This is the body of a robot vacuum's drive wheel, between a steel axle and a soft tyre 70 mm in diameter that needs about 4 mm of rubber. Measured from the gearbox face toward the robot's middle: the axle is 5 mm thick up to 14 mm, knurled at 6 mm from there to 20.6, and ends in an 8 mm head at 22.3; a fixed bearing boss of 15.4 mm diameter stands out to 14 mm, with bearings centred at 0.5 and 11.5 mm; a chassis wall passes at 24 mm. The wheel carries 15 N and up to 0.8 N·m on household floors, with dust and hair, and 600,000 are needed a year.

The axle can only be gripped beyond the bearing boss, yet the tyre should run over the bearings. That makes the wheel a cup. Its web lies at the far end, and the 60 mm rim reaches back over the boss, so the tyre's middle falls almost exactly on the bearing at 11.5 mm and the load has no overhang.

It is moulded in ABS with a web of about 2 mm. Six ribs, 1.3 mm thick, stiffen the web and stop 2 mm short of the bearing boss.

The bore is 5.92 mm and grips the 6 mm knurl over 6 mm of length. A recess of 8.3 mm takes the axle's head.

Eight keys stand 0.7 mm out of the rim, and the tyre is moulded over them. At 30 mm radius, 0.8 N·m is 27 N, or 3.3 N a key, so the tyre needn't rely on its bond alone.

CAD program (CadQuery, mm):

```python
"""Hub. The gearbox face is z = 0, and the robot's middle lies toward -z."""

import math
import cadquery as cq

BLEND = 1
PRESS = 0.04

PLATE = 2
TYRE_Z = (-22.5, -0.7)
HUB_D = 60
AXLE_STEPS = [(8, -22.3), (6, -20.6), (5, -14), (4.6, PLATE)]  # diameter, from z

face, edge = TYRE_Z[0], TYRE_Z[1] - 0.3

hub = (
    cq.Workplane("XZ")
    .polyline([
        (0, face + 0.2),
        (HUB_D / 2 - 6, face + 0.9),
        (HUB_D / 2 - 4, face),
        (HUB_D / 2 - 0.25, face),
        (HUB_D / 2, edge),
        (HUB_D / 2 - 1.7, edge),
        (HUB_D / 2 - 2.2, face + 2.6),
        (0, face + 2.2),
    ])
    .close()
    .revolve(360, (0, 0, 0), (0, 1, 0))
)

boss_z = face + 2
boss_h = AXLE_STEPS[2][1] - 0.6 - boss_z
boss = cq.Solid.makeCone(
    10.6 / 2, 10.6 / 2 - boss_h * math.tan(math.radians(1)), boss_h, cq.Vector(0, 0, boss_z)
)

# the inside corners: under the web, round the boss and inside the rim
hub = (
    hub.union(cq.Workplane(obj=boss))
    .edges("%CIRCLE")
    .filter(lambda e: face + 0.5 < e.Center().z < face + 3)
    .fillet(BLEND)
)

# key the tyre
keys = (
    cq.Workplane("XY", origin=(0, 0, edge))
    .workplane(invert=True)
    .polarArray(HUB_D / 2 - 0.3, 0, 360, 8)
    .rect(2, 3)
    .extrude(edge - (face + 4), taper=1)
)

ribs = (
    cq.Workplane("XY")
    .workplane(offset=face + 2)
    .polarArray(16.6, 0, 360, 6)
    .rect(24, 1.3)
    .extrude(4.5, taper=1)
)

bottom = cq.Workplane("XY", origin=(0, 0, face))
bore = bottom.circle(AXLE_STEPS[1][0] / 2 - PRESS).extrude(-face)
counterbore = bottom.circle((AXLE_STEPS[0][0] + 0.3) / 2).extrude(AXLE_STEPS[1][1] - face)

result = hub.union(keys).union(ribs).cut(bore).cut(counterbore)
```
